Somewhere to hang a spray gun and lance on the left-hand side of a hose cart's handle, as seen by the person pushing it. Together they weigh 40 N and make a bundle up to 60 mm thick; assume it all hangs on this one piece.

It mounts on the rear face of a mild steel strip, 25 mm wide and 110 long, that runs up the back of the handle tube. The tube is 28.6 mm across and leans back 13.5°. Datum is the strip's centre. Screws at 44 mm above and below it must stay free, with 10 mm clear all round from each screw's centre for its nut. The space outward of the tube is clear.

People brush past, so no sharp ends. Outdoor use; 3,000 a year.

A bent wire does this with one machine and no dedicated tool. I choose 7 mm S355, welded across the strip 28 mm below its centre, which keeps it clear of the lower screw.

The wire runs 90 mm outward from the strip's centre, then turns up for 85 mm. That leaves about 72 mm between tube and upright for the 60 mm bundle. The upright leans forward, and its top then turns rearward for 38 mm.

The end curls into an eye of 12 mm radius that comes back to within 3 mm of the wire, so no cut end points at anybody. The main bends have an 11 mm radius on the centre line, or 7.5 inside, just over one wire thickness.

With 40 N out at the upright, the lever to the strip's edge is 77.5 mm. That gives 92 MPa. The wire would start to bend at about 150 N. It is powder coated after welding.

CAD program (FreeCAD, mm):

```python
"""Near hook.

The origin is on the wire's centre line, 28 mm below the strip's centre and 3.5 mm behind its rear face.
x points outward, y up the strip and z forward, square to the strip.
"""

from math import cos, radians, sin, tan
import FreeCAD as App
import Part
from FreeCAD import Vector

STRIP_W = 25
WIRE_D = 7
WIRE_BEND = 11
HOOK_OUT = 90
HOOK_UP = 85
HOOK_LEAN = 27
HOOK_TURN, HOOK_BACK, HOOK_LOOP = 85, 38, 12


def polar(r, angle):
    return r * cos(radians(angle)), r * sin(radians(angle))


def bend(radius, way, turn):
    """The step from start to end of a clockwise bend that sets out at angle way."""
    return polar(2 * radius * sin(radians(turn / 2)), way - turn / 2)


def hook_path(side):
    up = Vector(0, *polar(1, HOOK_LEAN))

    def arm_point(x, y):
        return Vector(side * x, 0, 0) + up * y

    mid_x, mid_y = polar(WIRE_BEND, -45)
    bend_start = arm_point(HOOK_OUT - WIRE_BEND, 0)
    bend_mid = arm_point(HOOK_OUT - WIRE_BEND + mid_x, WIRE_BEND + mid_y)
    end = arm_point(HOOK_OUT, WIRE_BEND)
    edges = [
        Part.LineSegment(arm_point(-STRIP_W / 2, 0), bend_start).toShape(),
        Part.Arc(bend_start, bend_mid, end).toShape(),
    ]

    def add_line(start, length, way):
        end = start + Vector(0, *polar(length, way))
        edges.append(Part.LineSegment(start, end).toShape())
        return end

    def add_bend(start, radius, way, turn):
        mid = start + Vector(0, *bend(radius, way, turn / 2))
        end = start + Vector(0, *bend(radius, way, turn))
        edges.append(Part.Arc(start, mid, end).toShape())
        return end

    way = HOOK_LEAN - HOOK_TURN
    trim = WIRE_BEND * tan(radians(HOOK_TURN / 2))
    end = add_line(end, HOOK_UP - WIRE_BEND - trim, HOOK_LEAN)
    end = add_bend(end, WIRE_BEND, HOOK_LEAN, HOOK_TURN)
    end = add_line(end, HOOK_BACK - trim, way)
    for angle, straight in ((170, 2), (70, 12)):  # the loop
        end = add_bend(end, HOOK_LOOP, way, angle)
        way -= angle
        end = add_line(end, straight, way)

    return Part.Wire(edges)


path = hook_path(1)
d = WIRE_D

profile = Part.Wire(Part.Circle(Vector(-STRIP_W / 2, 0, 0), Vector(1, 0, 0), d / 2).toShape())
result = path.makePipeShell([profile], True, False)
Part.show(result)
```
